Under each motor of a small quadcopter sits a foot that it lands on. Datum: motor axis at the underside of the arm's pad, x away from the body, z up, in mm.

- The pad is 13.6 wide and 4 thick, with a 5 mm bore. The motor's clip needs the top 1.5 of that bore.
- Four M2 motor screws come from below on a 9 mm circle, at 45° to x. Heads are up to 3.8 across, washers 4.5. Each is tightened to about 125 N, and the motor must not work loose.
- Screw heads under the body hang down to z = -3.3 and must clear the ground.
- The foot must stay on the bare frame before any motor is fitted.
- Water and grit get in and must get out.
- 400 a year.

Plastic creeps under a screw, so the motor can't rely on the foot. Two of its screws pass through 4.2 mm wells and bear on the arm. The other two hold the foot by a 2 mm floor; under their washers 125 N gives about 11 MPa.

At 400 a year a mould doesn't pay, and PA12 powder prints the fine spring parts. The body is 5 mm thick, which keeps the neighbouring screw heads 1.7 mm off the ground. It is 15.8 mm wide with rounded edges.

A tapered spigot, 4.8 mm across at its root, centres the foot in the bore and stops 1.7 mm short of the motor. Two fingers in a channel across it measure 5.2 mm over their tips, so each springs in 0.1 mm. Rooted 2 mm below the face, they bend over 3.3 mm, at 3 x 0.8 x 0.1 / (2 x 3.3²) = 1.1% strain at the nominal size. A 2.5 mm hole drains the middle.

The part in CadQuery (millimetres):

```python
"""Foot. A bumper under a motor pad, with x away from the body and z = 0 on the sole, 5 mm below the pad's underside. Two of the motor's screws clamp it; all four heads are sunk in the sole."""

import math
import cadquery as cq

FOOT_T = 5
MOTOR_PCD = 9  # motor face of 11xx to 14xx outrunners: 4 x M2 on a 9 mm circle
MOTOR_BORE = 5
FOOT_HALF = 7.9
FOOT_SHOULDER, FOOT_HEEL = 7.2, 10.5  # from the motor's axis toward the body
FOOT_HEEL_HALF = 2.8
FOOT_CORNER_R, FOOT_EDGE_R = 2.4, 2.2
FOOT_WELL_D = 4.2  # two M2 x 6 motor screws pass right through and bear on the arm, so the motor's clamp can't creep
FOOT_HOLE, FOOT_RECESS_D, FOOT_FLOOR = 2.4, 4.8, 2  # the other two, M2 x 8 on ISO 7092 washers, clamp the foot at 0.05 N m
SPIGOT_D, SPIGOT_H, SPIGOT_TAPER = MOTOR_BORE - 0.2, 2.3, 5  # centres the foot, and leaves the top of the bore to the motor's shaft
FINGER_BORE, FINGER_T, FINGER_W = 3, 0.8, 1.6  # two fingers stand in a channel across the spigot, from well to well
FINGER_SINK, FINGER_GAP = 2, 0.5  # they root below the foot's face, which makes them long enough to spring back
LAND_D, LAND_Z = MOTOR_BORE + 0.2, 1.3  # their tips spring 0.1 each in the pad's bore
LAND_LEAD, LAND_LEAD_ANGLE = 0.6, 30
DRAIN_D = 2.5  # lets water and grit out from under the motor
MOTOR_HOLES = [(MOTOR_PCD / 2 * math.cos(a), MOTOR_PCD / 2 * math.sin(a)) for a in map(math.radians, range(45, 360, 90))]

side = [(-FOOT_HEEL, FOOT_HEEL_HALF), (-FOOT_SHOULDER, FOOT_HALF), (FOOT_HALF, FOOT_HALF)]
corners = [(u, -v) for u, v in side] + list(reversed(side))
bore_r, neck_r, land_r = FINGER_BORE / 2, FINGER_BORE / 2 + FINGER_T, LAND_D / 2
tip_r = land_r - LAND_LEAD * math.tan(math.radians(LAND_LEAD_ANGLE))
across_wells = cq.Plane(origin=(0, 0, FOOT_T), xDir=(1, -1, 0), normal=(0, 0, 1))

spigot = (
    cq.Workplane("XY", origin=(0, 0, FOOT_T))
    .circle(SPIGOT_D / 2)
    .extrude(SPIGOT_H, taper=SPIGOT_TAPER)
)
channel = (
    cq.Workplane(across_wells)
    .workplane(offset=-FINGER_SINK)
    .rect(MOTOR_PCD, FINGER_W + 2 * FINGER_GAP)
    .extrude(FINGER_SINK + SPIGOT_H)
)
fingers = (
    cq.Workplane("XZ", origin=(0, 0, FOOT_T))
    .polyline([(bore_r, -FINGER_SINK), (neck_r, -FINGER_SINK), (neck_r, LAND_Z), (land_r, LAND_Z), (land_r, SPIGOT_H - LAND_LEAD),
               (tip_r, SPIGOT_H), (bore_r, SPIGOT_H)])
    .close()
    .revolve(360, (0, 0, 0), (0, 1, 0))
    .intersect(cq.Workplane(across_wells).box(MOTOR_PCD, FINGER_W, 2 * FOOT_T))
)

foot = (
    cq.Workplane("XY")
    .polyline(corners)
    .close()
    .extrude(FOOT_T)
    .edges("|Z")
    .fillet(FOOT_CORNER_R)
    .faces("|Z")
    .edges()
    .fillet(FOOT_EDGE_R)
    .union(spigot)
    .cut(channel)
    .union(fingers)
)

on_sole = cq.Workplane("XY")
foot = foot.copyWorkplane(on_sole).circle(DRAIN_D / 2).cutThruAll()
foot = foot.copyWorkplane(on_sole).pushPoints(MOTOR_HOLES[::2]).circle(FOOT_RECESS_D / 2).cutBlind(FOOT_T - FOOT_FLOOR)
foot = foot.copyWorkplane(on_sole).pushPoints(MOTOR_HOLES[::2]).circle(FOOT_HOLE / 2).cutThruAll()
foot = foot.copyWorkplane(on_sole).pushPoints(MOTOR_HOLES[1::2]).circle(FOOT_WELL_D / 2).cutBlind(FOOT_T)

result = foot
```
